- Holds one vertical thruster in a flooded underwater vehicle and guides its water. Datum: the motor's axis and its seating face.
- Motor foot: 19 mm across, three M2 threads on a 7.2 mm radius, 120° apart. A 7.5 mm bush flange and the shaft's end project below the seat, the shaft by 2.8 mm.
- Propeller: 30.8 mm across, blades 9 to 18 mm above the seat, hub ending 26.6 mm above it.
- Hull: two screw bosses, 44 mm apart across the axis, for 2.2 mm screws, facing the duct's outlet end. The lower hull's collar is 29.1 mm from the bosses' faces; its bore is open, 32.4 mm across.
- The motor's 3 mm lead leaves 4.8 mm above the seat. It comes with a plug whose head is 11.2 mm across, with a side outlet reaching 8.5 mm from its axis; both must pass through the duct. In the hull the lead leaves at 60° to the line through the two bosses, to one side in the port thruster and to the other side in the other two.
- Thrust 2.1 N either way; torque 30 mN·m at most.
- Fresh and salt water.
- 60,000 a year.

Height settles the layout. Motor and propeller need 26.6 mm of the 29.1 mm between the hull's faces, so the seats can be only 2.4 mm thick and the duct comes to 29 mm. The shaft's end then stands 0.4 mm out of the inlet, and the heads of the motor's M2 screws 1.6 mm; both lie in the open bore of the hull's collar.

The plug settles the spider. A full ring under the motor would leave about 5 mm to the bore. I use three separate seats instead, each 5.2 mm wide on its own spoke. A 12 mm circle fits between two of them, so the plug's head passes; tilting its outlet through is to be tried. Raised rims at the seats' outer ends centre the motor's foot within 0.06 mm.

The lead lies in one of two slots in the wall, both open at the inlet edge, so it is laid in with its plug already on.

The bore starts at 32 mm and widens by 0.55° a side, which frees the core and leaves about 0.7 mm at the blade tips. ABS with a 1.4 mm wall carries 2.1 N easily. Two ears take the screws.

CAD program (build123d, mm):

```python
"""Lift duct. Its z starts at the inlet's edge and runs toward the outlet; the motor's seating face is at z = 2.4."""

import math
from build123d import *

DRAFT = 0.7
BORE_R, DUCT_WALL, DUCT_L = 16, 1.4, 29
EAR_R = 22
EAR_T = 2
SPIDER_T = 2.4
BASE_R = 9.5
MOTOR_PCR = 7.2
MOTOR_HOLES = (60, 180, 300)
LEAD_Z, LEAD_SLOTS, SEAT_W = 7.2, (120, 240), 5.2  # a motor's lead leaves between two spokes, in one of two slots that are open to its duct's inlet
LEAD_D = 3
CLEAR_22 = 1.2
SIDES = (1, -1)


def lean(height, draft=DRAFT):
    return abs(height) * math.tan(math.radians(draft))


def post(x, y, r, z0, z1, draft=DRAFT, at=Plane.XY):
    """A boss or core pin of radius r at z0, which widens toward z1 by its draft."""
    plane = Plane(at.from_local_coords((x, y, z0)), x_dir=at.x_dir, z_dir=at.z_dir * math.copysign(1, z1 - z0))
    grow = math.copysign(lean(z1 - z0, draft), draft)
    return Solid.make_cone(r, r + grow, abs(z1 - z0), plane) if draft else Solid.make_cylinder(r, abs(z1 - z0), plane)


def chain(runs, z=0):
    """A closed wire through runs of points: two make a line, more a spline. Lines join the runs."""
    runs = [[Vector(*p, z) for p in run] for run in runs]
    edges = []
    for run, after in zip(runs, runs[1:] + runs[:1]):
        if len(run) > 1:
            edges.append(Edge.make_line(*run) if len(run) == 2 else Edge.make_spline(run, parameters=list(range(len(run)))))
        if (run[-1] - after[0]).length > 1e-6:
            edges.append(Edge.make_line(run[-1], after[0]))
    return Wire(edges)


def grown(runs, by):
    """The same outline, further out by so much."""
    ring = list(dict.fromkeys(p for run in runs for p in run))
    way = math.copysign(1, sum(a[0] * b[1] - a[1] * b[0] for a, b in zip(ring, ring[1:] + ring[:1])))
    moved = {}
    for a, p, b in zip(ring[-1:] + ring, ring, ring[1:] + ring[:1]):
        u, v = (Vector(p) - Vector(a)).normalized(), (Vector(b) - Vector(p)).normalized()
        step = (u + v) * (way * by / (1 + u.dot(v)))
        moved[p] = (p[0] + step.Y, p[1] - step.X)
    return [[moved[p] for p in run] for run in runs]


def prism(outline, z0, z1, draft=DRAFT, grow=0.0, at=Plane.XY):
    """An outline (corners, or runs of points) at z0, which widens toward z1 by its draft."""
    runs = [p if isinstance(p, list) else [p] for p in outline]
    if not draft:
        return Solid.extrude(at * Face(chain(grown(runs, grow), z0)), at.z_dir * (z1 - z0))
    top = grow + math.copysign(lean(z1 - z0, draft), draft)
    return Solid.make_loft([at * chain(grown(runs, grow), z0), at * chain(grown(runs, top), z1)], ruled=True)


def rect(x0, x1, y0, y1):
    return [(x0, y0), (x1, y0), (x1, y1), (x0, y1)]


def turned(profile, at=Plane.XY):
    """A profile of (r, z), corners or runs of points, revolved about z."""
    return at * Solid.revolve(Plane.XZ * Face(chain([p if isinstance(p, list) else [p] for p in profile])), 360, Axis.Z)


def polar(r, angle, x=0, y=0):
    return x + r * math.cos(math.radians(angle)), y + r * math.sin(math.radians(angle))


def motor_holes(r, z0, z1, draft=0, at=Plane.XY):
    return [post(*polar(MOTOR_PCR, angle), r, z0, z1, draft, at) for angle in MOTOR_HOLES]


def spider():
    """Three spokes, each with a seat whose rim centres the motor's base. The lead's plug passes between them."""
    spokes = [Plane.XY.rotated((0, 0, angle)) for angle in MOTOR_HOLES]
    with BuildPart() as seats:
        add([prism(rect(3, BASE_R + 2, -SEAT_W / 2, SEAT_W / 2), 0, 3.6, -1, at=spoke) for spoke in spokes])
        add(turned([(4.3, 0), (BASE_R + 1.4, 0), (BASE_R + 1.3, 3.6), (BASE_R + 0.35, 3.6), (BASE_R + 0.06, 3.2), (BASE_R + 0.06, SPIDER_T), (4.3, SPIDER_T)]), mode=Mode.INTERSECT)
        add([prism(rect(BASE_R + 0.6, BORE_R + 0.6, -1.1, 1.1), 0, 3.6, -3, at=spoke) for spoke in spokes])
        add(motor_holes(1.1, -1, 5), mode=Mode.SUBTRACT)
    return seats.part


def ear(root, x, y, z0, z1):
    """A flat lug from a point in the wall to a screw."""
    with BuildPart() as lug:
        with BuildSketch(Plane.XY.offset(z0)):
            with Locations(Location(((root[0] + x) / 2, (root[1] + y) / 2), math.degrees(math.atan2(y - root[1], x - root[0])))):
                SlotCenterToCenter(math.dist(root, (x, y)), 6)
            with Locations((x, y)):
                Circle(CLEAR_22, mode=Mode.SUBTRACT)
        extrude(amount=z1 - z0)
    return lug.part


def lead_slots(at=Plane.XY):
    """Open at the inlet edge, so that a lead is laid in with its plug on; each ends round its lead."""
    r, flare, walls = LEAD_D / 2 + 0.05, lean(LEAD_Z + 1, 1), []
    outline = [[(r + flare, -1), (r, LEAD_Z)], [polar(r, 45 * k, 0, LEAD_Z) for k in range(5)], [(-r, LEAD_Z), (-r - flare, -1)]]
    for angle in LEAD_SLOTS:
        walls.append(prism(outline, BORE_R - 1, BORE_R + 3, 0, at=Plane(at.location * Rot(0, 0, angle) * Plane.YZ.location)))
    return walls


with BuildPart() as duct:
    add(post(0, 0, BORE_R + DUCT_WALL, 0, DUCT_L, 0.55))
    add([ear((side * BORE_R, 0), side * EAR_R, 0, DUCT_L - EAR_T, DUCT_L) for side in SIDES])
    add([post(0, 0, BORE_R, 0, DUCT_L, 0.55), *lead_slots()], mode=Mode.SUBTRACT)
    add(spider())

result = duct.part
```
